- The grip for a drawer that is opened by fingertips, many times a day.
- It sits on a plastic front, 149 wide, flat but for a field 117 wide and sunk by 0.3, which begins 4 above the datum. Datum: the front's face, at the height of the screws, in the middle.
- Two M3 screws come through the front from behind, at 30 to each side. They reach 7.8 out of the face.
- The lower edge of the front lies 12 below the datum, and the table 19.
- Pull: 30 N, shared by both screws.
- It is touched by bare hands and should keep its look without paint.
- Production: 1,500 a year.

One section along the whole length makes this an extrusion. At 80 mm each, a year's need is only 120 m of profile, sawn, chamfered, drilled and tapped. Aluminium 6063-T6 extrudes with a good surface and anodises well, so there is no paint to wear off.

- **Foot:** 13 mm high. It spreads the clamping force over the plastic from 6 mm below the screws' axes to 4 mm above them; its top 2.5 mm stands over the sunk field, 0.3 mm clear.
- **Neck:** it narrows to just under 6 mm, for finger and thumb to close on. The finger below has 15 mm between the lip and the table.
- **Lip:** it ends 18 mm from the face and is 7.4 mm high, about 1 mm lower than the neck, so fingertips don't slip off. Its outer corners are rounded to 1.8 mm.
- **Threads:** M3, 9 mm deep, take the full 7.8 mm of screw. About 1.4 mm of metal remains around them in the neck. Each carries only 15 N.

The 80 mm length leaves 10 mm beyond each screw. Sawing leaves sharp edges, which can cut a bare hand, so the edges of both ends are chamfered by 0.4 mm all round.

The model, in build123d:

```python
"""Handle."""

from build123d import *

TAP_DRILL, TAP_RUN_OUT = {3: 2.5, 4: 3.3}, 2
HANDLE_SCREW_X = 30
HANDLE_L, HANDLE_OUT, HANDLE_ROOT, HANDLE_THREAD = 80, 18, 13, 9
HANDLE_BEVEL = 0.4  # round the sawn ends, for bare hands
SIDES = (-1, 1)
ON_BASE = (Align.CENTER, Align.CENTER, Align.MIN)


def side(x):
    """Sketch plane with y and z."""
    return Plane.YZ.offset(x)


def blind_thread(plane, d, points, depth):
    """Tapped holes into the plane's +z side, each with the drill's run-out under it, in the open part."""
    with Locations(*[plane.location * Pos(*p) for p in points]):
        Cylinder(d / 2, depth, align=ON_BASE, mode=Mode.SUBTRACT)
        Cylinder(TAP_DRILL[d] / 2, depth + TAP_RUN_OUT, align=ON_BASE, mode=Mode.SUBTRACT)


def handle_section():
    """Across the handle: x out from the drawer front, y up."""
    root, lip = HANDLE_ROOT / 2, HANDLE_OUT - 3.5
    with BuildSketch() as section:
        with BuildLine():
            Polyline((2, -root), (0, -root), (0, root), (2, root))
            ThreePointArc((2, root), (8.5, 3), (lip, 3.4))
            Polyline((lip, 3.4), (HANDLE_OUT, 3.4), (HANDLE_OUT, -4), (lip, -4))
            ThreePointArc((lip, -4), (8.5, -3), (2, -root))
        make_face()
        fillet(section.vertices().group_by(Axis.X)[-1], 1.8)
        fillet([v for v in section.vertices() if v.X < 3], 0.5)
    return section.sketch


with BuildPart() as handle:
    extrude(handle_section(), amount=HANDLE_L / 2, both=True)
    for end in (0, -1):
        chamfer(handle.edges().group_by(Axis.Z)[end], HANDLE_BEVEL)
    blind_thread(side(0), 3, [(0, s * HANDLE_SCREW_X) for s in SIDES], HANDLE_THREAD)

result = handle.part
```
